- Fixed wheel in the knuckle of a prosthetic finger. A worm climbs round it through 90° and takes the finger along; when the motor stops, the pair must hold.
- Centre: the knuckle's axis and the finger's middle plane.
- Worm: hardened and polished steel, one right-hand start, module 0.5, pitch diameter 6 mm, axis 9.25 away.
- Spindle: hexagon, 4 mm across flats, fixed in the hand.
- Slot in the finger: 6.6 wide.
- Two strands of a 0.8 mm tendon start at this part, 2.75 either side of the middle, and bend the fingertip by a pulley 5.4 in diameter. The tip should turn about 1.1 times as far as the knuckle.
- Torque: 0.98 Nm, millions of grips, greased.
- 750 a year.

The centre distance fixes the teeth: 2 x 9.25 - 6 = 12.5 mm of pitch diameter, or 25 teeth of module 0.5. The worm's lead angle is atan(0.5 / 6) = 4.8°, flat enough to lock.

The tooth force is 0.98 / 0.00625 = 157 N, always on the same quarter of the rim. Straight teeth would touch the worm at points. These are gashed and then hobbed to a throat that wraps it, so they bear along lines. Phosphor bronze runs well on the polished steel.

The rim is 3.6 mm wide. On either side a hub 6 mm across serves as the tendon's pulley. With the cord's thickness the ratio is 6.8 / 6.2 = 1.1. A 1.2 mm hole through the rim anchors the loop, its mouths rounded by tumbling.

Across the hubs the wheel measures 6.4 mm, 0.2 less than the slot. A hexagonal bore, 0.06 wider than the spindle, keeps it from turning.

The part in FreeCAD (millimetres):

```python
"""Knuckle wheel."""

import math

import FreeCAD as App
import Part
from FreeCAD import Vector

Z = Vector(0, 0, 1)


def polar(r, degrees):
    return r * math.cos(math.radians(degrees)), r * math.sin(math.radians(degrees))


def circle_of(d, count, first=0):
    return [polar(d / 2, first + 360 * k / count) for k in range(count)]


MODULE = 0.5
TEETH = 25
WORM_D = 6
WIDTH = 3.6
BACKLASH = 0.1  # in modules, on worm and wheel each
SPINDLE_HEX = 4
HUB_HEX = SPINDLE_HEX + 0.06
WHEEL_SIDE = [(13.5, 0.4), (13.75, 0.85), (13.75, WIDTH / 2), (6, WIDTH / 2), (6, 3.2)]  # its throat wraps the worm
FINGER_WHEEL = [*[(d, -z) for d, z in WHEEL_SIDE[::-1]], *WHEEL_SIDE, (SPINDLE_HEX, 3.2), (SPINDLE_HEX, -3.2)]
TENDON_HOLE_D = 1.2
TENDON_HOLE_AT = Vector(*polar(4.1, -15), WIDTH / 2)  # tumbling rounds its mouths


def outline(points):
    """A flat face through corners."""
    return Part.Face(Part.makePolygon([*points, points[0]]))


def hexagon(flats):
    return circle_of(flats / math.cos(math.pi / 6), 6)


def spline(points):
    curve = Part.BSplineCurve()
    curve.interpolate(points)
    return curve.toShape()


FLANK = math.radians(20)


def groove_width(r):
    return MODULE * (math.pi / 2 + BACKLASH) + 2 * (r - WORM_D / 2) * math.tan(FLANK)


def rolled_gap(z):
    """The gap that a hob of the worm's shape rolls out of a gashed wheel, at z from its middle plane; it faces +X."""
    m, worm_r, pitch_r = MODULE, WORM_D / 2, MODULE * TEETH / 2
    crest = math.sqrt((worm_r + 1.25 * m) ** 2 - z * z)

    def cut_by(u, side):
        """u: how far the point of the thread lies from the worm's axis, toward the wheel's."""
        r = math.hypot(u, z)
        along = side * ((math.pi + 2 * BACKLASH) * m - groove_width(r)) / 2 + m / 2 * math.atan2(z, u)
        touch = (u - worm_r) / (side * math.tan(FLANK) * u / r + m / 2 * z / r ** 2)  # here the flank's normal meets the pitch point
        turn = App.Rotation(Z, math.degrees((along - touch) / pitch_r))
        return turn.multVec(Vector(pitch_r + worm_r - u, touch, z))

    near, far = ([cut_by(crest + (worm_r - 1.3 * m - crest) * k / 4, side) for k in range(5)] for side in (-1, 1))
    root = [far[0], *(Vector(pitch_r - 1.25 * m, side * 0.35 * m + z * m / (WORM_D + 2 * m), z) for side in (1, -1)), near[0]]
    return Part.Wire([
        spline(near),
        Part.makeLine(near[-1], far[-1]),
        spline(far),
        *[Part.makeLine(a, b) for a, b in zip(root, root[1:])],
    ])


def make_finger_wheel():
    """Its teeth wrap the worm and bear along lines; a tooth faces +X."""
    gap = Part.makeLoft([rolled_gap((WIDTH + 0.1) * k / 4) for k in range(-2, 3)], True, False, False, 8)
    wheel = outline([Vector(d / 2, 0, z) for d, z in FINGER_WHEEL]).revolve(Vector(), Z, 360)
    wheel.rotate(Vector(), Z, 180 / TEETH)  # the seam of the turned faces falls in a gap
    wheel = wheel.cut([gap.rotated(Vector(), Z, 360 * (k + 0.5) / TEETH) for k in range(TEETH)])
    wheel = wheel.cut(outline([Vector(x, y, -5) for x, y in hexagon(HUB_HEX)]).extrude(Z * 10))
    return wheel.cut(Part.makeCylinder(TENDON_HOLE_D / 2, WIDTH, TENDON_HOLE_AT, Vector(0, 0, -1)))


result = make_finger_wheel()
Part.show(result)
```
